Yearly need: 5,000. The part runs lengthwise under a small classroom robot and carries its lifting gripper out in front.

All fixing holes are 4 mm and lie in one line on a flat underside. From the front cross member's hole (0, forward positive):

- rear cross member: −96
- gripper's servo bracket: 32, 40 and 48.

The floor is 17.5 below this plane; keep at least 4 mm off it. A sensor board starts 19.5 to the right of the line.

Loads: 70 g of servo and bracket at 40, 55 g of gripper at about 80, and a 50 g game piece at up to 135. Gripper and piece hang 48 to the right of the line, so they also twist the part. The tips shouldn't sag visibly. Pupils take it off often and add pieces with 4 mm holes at 8 mm pitch.

Sag matters more than strength. The load's moment at the front member is 0.69 N × 40 + 0.54 N × 80 + 0.49 N × 135 = 137 N mm. A flat strip 12.5 × 1.5 would tilt by about 1° over the 40 mm to the bracket alone and so drop the tips by 2 mm. With a second leg turned down the section is almost a hundred times stiffer, and the stress at a pair of holes is about 4 MPa.

So it is an angle with 12.5 mm legs, which leaves 5 mm to the floor. Twist is 50 N mm over 40 mm: 50 × 40 / (26,000 × 26) = 0.003 rad, which is small.

Aluminium 5052-H32, 1.5 thick, is pierced, blanked and bent once. Each leg has 21 holes at 8 mm pitch, 8 from the corner, over a length of 168. That covers all fixings, and two holes run on in front. The ends' corners are rounded to 3.9.

The model, in build123d:

```python
"""Beam, drawn upside down: z = 0 is the face that meets the robot, and z points down.
x runs to the rear from mid-length; the front cross member's hole is at x = -16."""

from build123d import *

PITCH, HOLE = 8, 4
SHEET, BEND_R = 1.5, 1.5
CORNER_R = 3.9
BEAM_LEG = 12.5
BEAM_HOLES = 21
CUT, KEEP = Mode.SUBTRACT, Mode.INTERSECT


def grid(nx, ny, x=0, y=0):
    return [(x + PITCH * (i - (nx - 1) / 2), y + PITCH * (j - (ny - 1) / 2)) for i in range(nx) for j in range(ny)]


def pads(size, spots=((0, 0),), z=0, r=0, plane=Plane.XY):
    """Rectangles (size is a pair) or circles (a diameter) at the spots."""
    with BuildSketch(plane.offset(z)) as sketch:
        with Locations(*spots):
            if not isinstance(size, tuple):
                Circle(size / 2)
            elif r:
                RectangleRounded(*size, r)
            else:
                Rectangle(*size)
    return sketch.sketch


def punch(spots, plane=Plane.XY, size=HOLE, r=0):
    extrude(pads(size, spots, r=r, plane=plane), SHEET, both=True, mode=CUT)


def bent_section(width, leg, sides, plane=Plane.YZ):
    """Outer face on the plane's x axis; a leg rises at 0, and with two sides at the width too."""
    reach = width if sides == 2 else 2 * width
    with BuildSketch(plane) as sketch:
        with Locations((reach / 2, leg)):
            RectangleRounded(reach, 2 * leg, BEND_R + SHEET)
            RectangleRounded(reach - 2 * SHEET, 2 * (leg - SHEET), BEND_R, mode=CUT)
        Rectangle(width, leg, align=Align.MIN, mode=KEEP)
    return sketch.sketch


def angle(length, top, leg, columns):
    """An L section along x with its corner at the origin, and one row of holes in the top."""
    with BuildPart() as part:
        extrude(bent_section(top, leg, 1), length / 2, both=True)
        fillet(part.edges().filter_by(Axis.Y).group_by(Axis.Z)[-1] + part.edges().filter_by(Axis.Z).group_by(Axis.Y)[-1], CORNER_R)
        punch(grid(columns, 1, y=PITCH))
    return part.part


holes = BEAM_HOLES

with BuildPart() as part:
    add(angle(holes * PITCH, BEAM_LEG, BEAM_LEG, holes))
    punch(grid(holes, 1, y=PITCH), Plane.XZ)

result = part.part
```
